- One of four feet that hang an 8 kg switch on an upright steel plate in a closed cabinet.
- Datum: the plate's face, and y from the switch's horizontal centre line. The switch's flat back is 19 mm from the plate and ends at y = 50. Below y = 23 a raised band comes closer.
- An M6 through-bolt at y = 39 clamps the foot to the switch. It comes out of a 12.6 mm well, at least 3.5 mm deep, and ends 4 to 9.6 mm short of the plate. Its standard nut must be held from turning.
- The plate's M6 screw is at y = 97.5, or at 90 on plates drilled to a shorter pitch. It is driven from the front, past power terminals that end at y = 80.
- Stay within y = 125.
- Worst pull on an upper screw, with the feet 0.16 m apart and 150 N on the hand lever aslant, which is 106 N down and 106 N sideways: (106 N x 0.29 m + 80 N x 0.13 m) / 0.195 m / 2 + 106 N x 0.29 m / 0.16 m / 2 = 200 N. On the shorter pitch it is 210 N.
- 48,000 a year.

The foot bridges from the bolt under the switch to a screw beyond the terminals. Glass-filled nylon is stiff enough for that, and lets one moulding hold the nut as well.

- **Body:** a hollow beam open toward the plate, 16 mm wide and 19 deep, with 2 mm side walls. At the bolt's hole, where it bends most, it sees 200 N x 58.5 mm / 290 mm³ = 40 MPa. Nylon with 30% glass, even damp, breaks only at about 100 MPa.
- **Head:** only 11 mm thick and 20.5 wide, with its screw 17.5 mm beyond the terminals, where a driver reaches it.
- **Screw eyes:** 7 mm at y = 97.5 and at y = 90, joined by a slot. A wall round them reaches down to the plate, so tightening does not crush the hollow head. An M6 head, 10 mm wide, overlaps a 7 mm eye by 1.5 mm all round and bears by itself. It would overlap a 9 mm eye by only 0.5 mm and crush its rim. The eyes taper to 6.8 mm at the plate, which leaves the screw 0.4 mm of play each way. At y = 90 a cap screw's head sits in a recess 11 mm wide.
- **Nut:** a pocket 10.3 mm across flats stops it turning.
- **Spigot:** 12.3 mm in diameter and 3 high, it enters the switch's well and centres the foot.

CAD program (FreeCAD, mm):

```python
"""Mounting lug. Open toward the mounting plate, which is z = 0; y counts from the switch's horizontal centre line."""

import FreeCAD as App
import Part
from FreeCAD import Vector
from math import acos, atan2, cos, degrees, dist, radians, sin, sqrt, tan


def polar(radius, angle, about=(0, 0)):
    return about[0] + radius * cos(radians(angle)), about[1] + radius * sin(radians(angle))


def heading(start, end):
    return degrees(atan2(end[1] - start[1], end[0] - start[0]))


AXIS_HEIGHT = 111  # from the switch's centre line to the lug's tip
DRAFT = 0.5
WALL = 2.5
ROOT = 1
RIB_ROOT = 0.6
PLAY = 0.3  # between moulded faces that slide
CLEAR = {2.2: 2.6, 2.9: 3.3, 3: 3.4, 3.5: 4, 4: 4.5, 4.2: 4.6, 6: 6.6}
DECKS_MIDDLE = 85
BASE_DEPTH = 47
COVER_DEPTH = 19
DECKS_BACK = DECKS_MIDDLE - (BASE_DEPTH + COVER_DEPTH)
BAND_HALF = 23
TIE_Y = 39
TIE_WELL = 12.6
LUG_W, LUG_R, LUG_TOP, LUG_STEP, LUG_EYE_Y = 16, 1.5, 82.5, 86, 69.5
LUG_HEAD_W, LUG_HEAD_T, LUG_NECK, LUG_SHOULDER, LUG_CROWN = 20.5, 11, 85, 88, 106.5
LUG_KEYHOLE, LUG_WAIST = ((97.5, 7), (90, 7)), 4.5  # height and diameter; M6 at 160 x 195 or 160 x 180
LUG_EYE, LUG_FIELD_Y, LUG_FIELD_W, LUG_FIELD_DEPTH = 8, 67, 12, 1.5
LUG_NUT_SEAT, LUG_NUT_H, LUG_NUT_FLATS, LUG_WALL, LUG_SPIGOT = 16, 5, 10.3, 2, 3  # for an ISO 4032 M6 nut


def tapered_arm(start, start_d, end, end_d):
    """Two round eyes and the tangents between them, as arcs: centre, radius, first and last direction."""
    along, lean = heading(start, end), degrees(acos((start_d - end_d) / 2 / dist(start, end)))
    return [(start, start_d / 2, along + lean, along + 360 - lean), (end, end_d / 2, along - lean, along + lean)]


def slot(start, end, width):
    return tapered_arm(start, width, end, width)


def drafted(arcs, z, amount, angle=DRAFT):
    """A solid up or down from a level outline of arcs and their tangents, with walls that lean in by the draft angle.

    An arc with a negative radius is hollow."""
    inset = abs(amount) * tan(radians(angle))

    def point(arc, direction, far):
        return Vector(*polar(arc[1] - far * inset, direction, arc[0]), z + far * amount)

    faces, caps = [], ([], [])
    for arc, following in zip(arcs, arcs[1:] + arcs[:1]):
        centre, _, first, last = arc
        slope = Part.LineSegment(*[point(arc, min(first, last), far) for far in (0, 1)]).toShape()
        faces.append(slope.revolve(Vector(*centre, 0), Vector(0, 0, 1), abs(last - first)))
        for far in (0, 1):
            turns = (first, (first + last) / 2, last)
            caps[far].append(Part.Arc(*[point(arc, turn, far) for turn in turns]).toShape())
        a, b = [point(arc, last, far) for far in (0, 1)]
        c, d = [point(following, following[2], far) for far in (0, 1)]
        if (c - a).Length > 1e-5:
            faces.append(Part.Face(Part.makePolygon([a, c, d, b, a])))
            caps[0].append(Part.LineSegment(a, c).toShape())
            caps[1].append(Part.LineSegment(b, d).toShape())
    faces += [Part.Face(Part.Wire(edges)) for edges in caps]
    return Part.Solid(Part.Shell(faces))


def drafted_circle(z, diameter, centre, amount, angle=DRAFT):
    inset = abs(amount) * tan(radians(angle))
    return Part.makeCone(diameter / 2, diameter / 2 - inset, abs(amount),
                         Vector(*centre, z), Vector(0, 0, 1 if amount > 0 else -1))


def drafted_hexagon(z, flats, centre, amount):
    inset = abs(amount) * tan(radians(DRAFT))
    rings = []
    for level, size in ((z, flats), (z + amount, flats - 2 * inset)):
        ring = [Vector(*polar(size / sqrt(3), 30 + 60 * k, centre), level) for k in range(6)]
        rings.append(ring + ring[:1])
    near, far = rings
    faces = [Part.Face(Part.makePolygon(ring)) for ring in rings]
    for k in range(6):
        faces.append(Part.Face(Part.makePolygon([near[k], near[k + 1], far[k + 1], far[k], near[k]])))
    return Part.Solid(Part.Shell(faces))


def inside_corners(shape):
    """The edges at which two faces meet in a sharp hollow."""
    sides = {}
    for face in shape.Faces:
        for edge in face.Edges:
            if edge.Length < 1e-6:
                continue
            middle = (edge.FirstParameter + edge.LastParameter) / 2
            normal = face.normalAt(*face.Surface.parameter(edge.valueAt(middle)))
            sides.setdefault(edge.hashCode(), (edge, []))[1].append(normal)
    corners = []
    for edge, normals in sides.values():
        tangent = edge.tangentAt((edge.FirstParameter + edge.LastParameter) / 2)
        if edge.Orientation == "Reversed":
            tangent = tangent * -1
        if normals[0].cross(normals[-1]).dot(tangent) < -0.2:
            corners.append(edge)
    return corners


half, head, foot, bolt, eye = LUG_W / 2, LUG_HEAD_W / 2, BAND_HALF + 0.1, (0, TIE_Y), (0, LUG_EYE_Y)


def plan(convex, concave, inset=0):
    """The lug's outline with its corners rounded, then moved in."""
    lean = degrees(atan2(head - half, LUG_SHOULDER - LUG_NECK))
    bend = tan(radians(lean / 2))
    rise = AXIS_HEIGHT - LUG_CROWN
    crown_r = (head ** 2 + rise ** 2) / (2 * rise)
    crown = (0, AXIS_HEIGHT - crown_r)
    corner = (head - convex, crown[1] + sqrt((crown_r - convex) ** 2 - (head - convex) ** 2))
    turn = heading(crown, corner)
    side = [
        ((half - convex, foot + convex), convex - inset, -90, 0),
        ((half + concave, LUG_NECK - concave * bend), -concave - inset, 0, -lean),
        ((head - convex, LUG_SHOULDER + convex * bend), convex - inset, -lean, 0),
        (corner, convex - inset, 0, turn),
    ]
    other = [((-x, y), r, 180 - last, 180 - first) for (x, y), r, first, last in reversed(side)]
    return side + [(crown, crown_r - inset, turn, 180 - turn)] + other


def across(corners):
    """A prism over the lug's whole width, from its corners in y and z."""
    points = [Vector(-head, y, z) for y, z in corners]
    return Part.Face(Part.makePolygon(points + points[:1])).extrude(Vector(2 * head, 0, 0))


def sunk_field(angle):
    """The field's recess, with a rounded floor edge. It runs out through the step."""
    floor = DECKS_BACK - LUG_FIELD_DEPTH
    wall = LUG_FIELD_W / 2 - (LUG_FIELD_DEPTH - RIB_ROOT) * tan(radians(angle))
    centre = (wall - RIB_ROOT / cos(radians(angle)), floor + RIB_ROOT)
    bend = []
    for turn in (-angle, -(90 + angle) / 2, -90):
        x, z = polar(RIB_ROOT, turn, centre)
        bend.append(Vector(x, LUG_FIELD_Y, z))
    rest = Part.makePolygon([bend[2], Vector(0, LUG_FIELD_Y, floor), Vector(0, LUG_FIELD_Y, DECKS_BACK),
                             Vector(LUG_FIELD_W / 2, LUG_FIELD_Y, DECKS_BACK), bend[0]])
    section = Part.Face(Part.Wire([Part.Arc(*bend).toShape()] + rest.Edges))
    end = section.revolve(Vector(0, LUG_FIELD_Y, 0), Vector(0, 0, -1), 180)
    run = section.extrude(Vector(0, LUG_STEP - LUG_FIELD_Y, 0))
    return end.multiFuse([run, run.mirror(Vector(0, 0, 0), Vector(1, 0, 0))]).removeSplitter()


field, low, thin = LUG_FIELD_Y - LUG_FIELD_W / 2, DECKS_BACK - LUG_FIELD_DEPTH - WALL, LUG_HEAD_T - WALL
step = [(LUG_TOP, DECKS_BACK), (LUG_STEP, LUG_HEAD_T), (AXIS_HEIGHT, LUG_HEAD_T), (AXIS_HEIGHT, DECKS_BACK)]
roof = [(field - 2 * LUG_WALL, LUG_NUT_SEAT), (field - LUG_WALL / 2, low), (LUG_TOP - LUG_WALL / 2, low),
        (LUG_STEP - LUG_WALL, thin), (AXIS_HEIGHT, thin), (AXIS_HEIGHT, LUG_NUT_SEAT)]
# what a screw's head covers in either eye of the keyhole
lug_washer = tapered_arm(*[size for y, diameter in LUG_KEYHOLE for size in ((0, y), diameter + 2 * LUG_WALL)])

hollow = drafted(plan(LUG_WALL + ROOT, 0, LUG_WALL), 0, LUG_NUT_SEAT)
hollow = hollow.cut(across(roof)).removeSplitter()

lug = drafted(plan(LUG_WALL, LUG_WALL), 0, DECKS_BACK)
lug = lug.makeFillet(LUG_R, [e for e in lug.Edges if e.CenterOfMass.z > DECKS_BACK - 0.01])
lug = lug.cut(across(step)).removeSplitter()
lug = lug.cut(sunk_field(3)).removeSplitter()
lug = lug.cut(hollow).removeSplitter()

# a tube takes the screw's pressure, and a hexagon holds the through-bolt's nut
lug = lug.fuse(drafted(lug_washer, LUG_HEAD_T, -LUG_HEAD_T)).removeSplitter()
lug = lug.fuse(drafted_hexagon(LUG_NUT_SEAT, LUG_W - LUG_WALL, bolt, -LUG_NUT_H)).removeSplitter()
lug = lug.makeFillet(RIB_ROOT, inside_corners(lug))
lug = lug.cut(drafted_hexagon(LUG_NUT_SEAT - LUG_NUT_H, LUG_NUT_FLATS, bolt, LUG_NUT_H))
lug = lug.fuse(drafted_circle(DECKS_BACK, TIE_WELL - PLAY, bolt, LUG_SPIGOT)).removeSplitter()
lug = lug.cut(drafted_circle(DECKS_BACK, LUG_EYE, eye, -DECKS_BACK))
lug = lug.cut(drafted(lug_washer, LUG_HEAD_T, DECKS_BACK, -DRAFT)).removeSplitter()
lug = lug.cut(drafted(slot(*[(0, y) for y, _ in LUG_KEYHOLE], LUG_WAIST), LUG_HEAD_T, -LUG_HEAD_T))
for y, diameter in LUG_KEYHOLE:
    lug = lug.cut(drafted_circle(LUG_HEAD_T, diameter, (0, y), -LUG_HEAD_T))
lug = lug.cut(drafted_circle(LUG_NUT_SEAT, CLEAR[6], bolt, DECKS_BACK + LUG_SPIGOT - LUG_NUT_SEAT, -DRAFT))

result = lug.removeSplitter()
Part.show(result)
```
